This fixed half of a clip-round current transmitter forms half a 25 mm cable window, holds the electronics in poured resin, and bolts to a panel 41.5 mm below its axis at M3 holes 60 to 70 mm apart. From that axis and the back face: the hinge screw's insert, 4 x 4 mm, sits 38 mm left on the split plane, below an arm starting 4.6 mm up; the closing screw's insert is 30.2 mm right, 8 mm up, and a 2 mm wedge (3.6 mm wide, 1.2 at its tip) enters at 35.2 mm; the half-ring core (radii 15.1 and 21.1 mm) lies 7.7 mm up, its ends 2.25 mm below the split behind 1 mm sensors, over a board 5.4 mm up. Yearly need is 20,000, with 44 N at the hinge and 56 N at the closing screw, pulling off the panel.

Core, board and resin all go in from one side, so the part is a tray open to the front, injection moulded in PBT-GF30 V0 and drawn along the window. One slide forms the split face and the ear's holes, another the sole and its slots.

The split wall is closed to hold the resin, yet only 0.9 mm at its thinnest because it lies in the magnetic gap. Ribs beside each sensor's leads stop the core's ends at 2.25 mm. Three stepped posts carry the core at 7.7 mm and, with two plain ones, the board at 5.4 mm.

The slots are open-ended and 3.2 mm wide, so M3 screws fit anywhere from 60 to 70 mm apart. The hinge lug is 4.5 mm high, which leaves 0.1 mm under the arm. At 44 N its bar bends at 44 x 10.1 / 16.6 = 27 MPa, before twist; a 5 mm radius eases its root.

The model, in CadQuery:

```python
"""Base."""

from math import cos, radians, sin, sqrt, tan
import cadquery as cq

BORE = 25
WIDTH = 48
DEPTH = 16
WALL = 2.2
BORE_WALL = 2
SPLIT_WALL = 0.9  # closed in both halves, so that no steel lies bare and no resin reaches the split face
FLOOR, FLOOR_R = 1.8, 0.6
DRAFT, ROOM_DRAFT = 0.5, 1
EDGE_R = 0.25
BORE_R, OUTER_R = BORE / 2, WIDTH / 2
ROOM_IN, ROOM_OUT = BORE_R + BORE_WALL, OUTER_R - WALL
LEAN = DEPTH * tan(radians(DRAFT))
SOLE_Y = -41.5
FOOT_L, FOOT_T, FOOT_R = 77.6, 5.1, 2.5
SLOT_W, SLOT_X = 3.2, 27.6  # open slots for M3 screws, turned with an L-key or from behind the panel
TRAY_Y = SOLE_Y + 2
TRAY_R = 0.9
PIVOT = (-38, 0)
BARREL_R, LUG_H = 4.6, 4.5
LUG_ROOT_R = 5
INSERT_D = 4
SEAT_TAPER = 0.045  # a side, in the inserts' seats
EAR_X, EAR_R = 39.2, 4
EAR_FLAT = 0.3  # between the ear's round corner and the split face, longer than the rim's rounding
BASE_EAR_T = 4.2
CLAMP_X, MID_Z = 30.2, DEPTH / 2
PEG_X, PEG_L, PEG_ROOT, PEG_TIP, PEG_H = 35.2, 2, 3.6, 1.2, 2  # a wedge that levels the halves from 1.3 off
PEG_PLAY, PEG_END_PLAY = 0.1, 0.4
CORE_IN, CORE_OUT, CORE_H = 15.1, 21.1, 6.5
CORE_CUT = 1  # lost from each half by cutting and grinding
CORE_Z = 7.7  # clear of the sensors' solder joints
CORE_PLAY = 0.35  # to the posts' lips: the core goes down clear of the sensors and is pushed to its stops
SEAT_ANGLES = (35, 90, 145)
STOP_Y, STOP_W, STOP_GAP = -2.25, 2, 4.5  # ribs on which the ends of the base's core bear
CORE_CENTRE = (0, CORE_CUT + STOP_Y)
HALL_X = (CORE_IN + CORE_OUT) / 2
HALL_H = 3.4
HALL_Z, HALL_PLAY = CORE_Z + (CORE_H - HALL_H) / 2, 0.1  # free of core, ribs and wall
BOARD_Z = 5.4
POST_D = 4.6
POST_PIN_D = 3.2
POST_LIP = 2
POSTS = [
    (CORE_CENTRE[0] + CORE_OUT * cos(radians(a)), CORE_CENTRE[1] - CORE_OUT * sin(radians(a))) for a in SEAT_ANGLES
]
REST_D, RESTS = 2.4, [(-19.2, -36.7), (10, -36.7)]


def ear():
    """The clamping ear, drawn past the split face. Its end runs on from the round corner along the tangent."""
    s = (EAR_FLAT - (BASE_EAR_T - EAR_R)) / EAR_R
    c = sqrt(1 - s**2)
    corner_x = EAR_X - EAR_R
    flat_x = corner_x + EAR_R * c
    return (
        cq.Workplane("XY")
        .moveTo(0, -BASE_EAR_T)
        .lineTo(corner_x, -BASE_EAR_T)
        .tangentArcPoint((flat_x, -EAR_FLAT), relative=False)
        .lineTo(flat_x + (EAR_FLAT + BASE_EAR_T) * s / c, BASE_EAR_T)
        .lineTo(0, BASE_EAR_T)
        .close()
        .extrude(DEPTH, taper=DRAFT)
    )


def housing():
    """The outer body. It narrows toward the rim; the split face and the sole are formed by slides and stay square."""
    foot = cq.Sketch().rect(FOOT_L, 2 * FOOT_T).vertices().fillet(FOOT_R)
    body = (
        cq.Workplane("XY", origin=(0, SOLE_Y / 2, 0))
        .rect(WIDTH, -2 * SOLE_Y)
        .extrude(DEPTH, taper=DRAFT)
        .union(cq.Workplane("XY", origin=(0, SOLE_Y, 0)).placeSketch(foot).extrude(DEPTH, taper=DRAFT))
        .union(ear())
        .intersect(cq.Workplane("XY", origin=(0, SOLE_Y / 2, 0)).box(2 * FOOT_L, -SOLE_Y, 3 * DEPTH))
        .cut(cq.Workplane(obj=cq.Solid.makeCone(BORE_R, BORE_R + LEAN, DEPTH)))
    )
    return body.faces(">Z").edges().fillet(EDGE_R)


def hinge_lug():
    """The round end on the pivot and its bar, with a rounded root at the housing."""
    lean = LUG_H * tan(radians(DRAFT))
    root_y = -BARREL_R - LUG_ROOT_R
    side = cq.Workplane("YZ", origin=(PIVOT[0], 0, 0))
    bar = (
        side.polyline([(0, 0), (root_y, 0), (root_y, LUG_H), (-lean, LUG_H)])
        .close()
        .extrude(-ROOM_OUT - PIVOT[0])
    )
    hollow_l = 6 * LUG_ROOT_R
    hollow = (
        cq.Workplane("XY", origin=(-OUTER_R + LEAN - hollow_l / 2, root_y, 0))
        .slot2D(hollow_l, 2 * LUG_ROOT_R)
        .extrude(LUG_H, taper=-DRAFT)
    )
    barrel = (
        side.polyline([(0, 0), (-BARREL_R, 0), (lean - BARREL_R, LUG_H), (0, LUG_H)])
        .close()
        .revolve(360, (0, 0), (0, 1))
    )
    return bar.cut(hollow).union(barrel)


def room():
    """The hollow of a housing, from its rim down to its floor."""
    outline = (
        cq.Sketch()
        .push([(0, (TRAY_Y - SPLIT_WALL) / 2)])
        .rect(2 * ROOM_OUT, -SPLIT_WALL - TRAY_Y)
        .reset()
        .circle(ROOM_IN, mode="s")
        .vertices()
        .fillet(TRAY_R)
    )
    hollow = cq.Workplane("XY", origin=(0, 0, DEPTH)).placeSketch(outline).extrude(FLOOR - DEPTH, taper=ROOM_DRAFT)
    return hollow.faces("<Z").edges().fillet(FLOOR_R)


def mounting_slots():
    """Open slots in the foot, widest at the sole."""
    lean = FOOT_T * tan(radians(DRAFT))
    length = FOOT_L / 2 + 1 - SLOT_X
    return (
        cq.Workplane("XZ", origin=(0, SOLE_Y, MID_Z))
        .pushPoints([(side * (SLOT_X + length / 2), 0) for side in (-1, 1)])
        .rect(length + 2 * lean, SLOT_W + 2 * lean)
        .extrude(-FOOT_T, taper=DRAFT)
    )


def peg(play=0, end_play=0):
    """The wedge on the arch's ear or, with play, its socket."""
    depth = PEG_H + 2 * play
    length, width = PEG_L + 2 * end_play, PEG_ROOT + 2 * play
    return (
        cq.Workplane("XZ", origin=(PEG_X, 0, MID_Z))
        .rect(length, width)
        .workplane(offset=depth)
        .rect(length - 0.1 * depth, width - (PEG_ROOT - PEG_TIP) * depth / PEG_H)
        .loft()
    )


def core_stops():
    """A rib on each side of each sensor's leads. They set the gap, and the sensor stands free above them."""
    foot_y = STOP_Y - (CORE_Z - FLOOR) * tan(radians(ROOM_DRAFT))
    back_y = -SPLIT_WALL / 2
    offset = (STOP_GAP + STOP_W) / 2
    return (
        cq.Workplane("XY", origin=(0, (foot_y + back_y) / 2, FLOOR))
        .pushPoints([(x + dx, 0) for x in (-HALL_X, HALL_X) for dx in (-offset, offset)])
        .rect(STOP_W, back_y - foot_y)
        .extrude(HALL_Z - HALL_PLAY - FLOOR, taper=ROOM_DRAFT)
    )


def core_posts():
    """Pins that pass through the board; each has a seat and a lip for the core."""
    core = cq.Solid.makeCone(
        CORE_OUT + CORE_PLAY, CORE_OUT + CORE_PLAY + 0.1, POST_LIP, cq.Vector(*CORE_CENTRE, CORE_Z)
    )
    return (
        cq.Workplane("XY", origin=(0, 0, BOARD_Z))
        .pushPoints(POSTS)
        .circle(POST_PIN_D / 2)
        .extrude(CORE_Z + POST_LIP - BOARD_Z, taper=ROOM_DRAFT)
        .cut(cq.Workplane(obj=core))
    )


def make_base():
    # The seats of the inserts
    ear_seat = cq.Solid.makeCone(
        INSERT_D / 2, INSERT_D / 2 - SEAT_TAPER, BASE_EAR_T, cq.Vector(CLAMP_X, 0, MID_Z), cq.Vector(0, -1, 0)
    )
    pivot_seat = cq.Solid.makeCone(INSERT_D / 2 - SEAT_TAPER, INSERT_D / 2, LUG_H, cq.Vector(*PIVOT, 0))
    base = (
        housing()
        .union(hinge_lug())
        .cut(room())
        .cut(mounting_slots())
        .cut(cq.Workplane(obj=ear_seat))
        .cut(peg(PEG_PLAY, PEG_END_PLAY))
        .cut(cq.Workplane(obj=pivot_seat))
    )

    # Posts under the board
    floor = cq.Workplane("XY", origin=(0, 0, FLOOR))
    posts = floor.pushPoints(POSTS).circle(POST_D / 2).extrude(BOARD_Z - FLOOR, taper=ROOM_DRAFT)
    rests = (
        cq.Workplane("XY", origin=(0, 0, FLOOR))
        .pushPoints(RESTS)
        .circle(REST_D / 2)
        .extrude(BOARD_Z - FLOOR, taper=ROOM_DRAFT)
    )
    return base.union(posts).union(rests).union(core_posts()).union(core_stops())


result = make_base()
```
